Make the piece that carries a satellite antenna on top of its mast. The mast is a plain 5 mm aluminium rod, cut to suit your part. The antenna is a 66 mm disc weighing 45 g, with a smooth, flat underside 56 mm across and no screw holes. Taking the centre of that underside as datum, its cable comes out downward 24 mm from the axis and must stay free.

The unit contains a compass, so nothing magnetic may be near it. People will catch it with a sleeve or a strap: allow 30 N sideways at the antenna's top, 12 mm above the datum. It stands in full sun and rain. We build 150 a year.

With no screw holes to use, the antenna is held by foam tape, which needs a wide flat face. The cable limits that face: a 40 mm disc ends 4 mm short of the cable's centre.

The knock puts 30 N × 12 mm = 0.36 N m on the tape. Spread over the disc, the peak pull is about 0.06 MPa, low for structural foam tape.

Below the disc the part tapers to a neck with a 5.1 mm socket, 8 mm deep, bonded to the rod. The neck's wall is about 2 mm at the mouth, and 3 mm of metal closes the top, so the tape has an unbroken face.

All of it is round, so it is turned from 6061-T6, which is not magnetic, and anodised for the weather.

The model, in FreeCAD:

```python
"""Antenna seat."""

import FreeCAD as App
import Part
from FreeCAD import Vector

BOND = 0.1  # play of a bonded seat
MAST_D = 5
SEAT_TURNED, SEAT_SUNK = [(9, -11), (11, -7), (40, -2), (40, 0)], 8

UP = Vector(0, 0, 1)


def turn(outside):
    """Revolves a turned outline about Z."""
    points = [Vector(d / 2, 0, z) for d, z in outside]
    points += [Vector(0, 0, outside[-1][1]), Vector(0, 0, outside[0][1])]
    half = Part.Face(Part.makePolygon(points + points[:1]))
    return half.revolve(Vector(0, 0, 0), UP, 360)


part = turn(SEAT_TURNED)
bore = Part.makeCylinder((MAST_D + BOND) / 2, SEAT_SUNK, Vector(0, 0, SEAT_TURNED[0][1]), UP)

result = part.cut(bore)
Part.show(result)
```
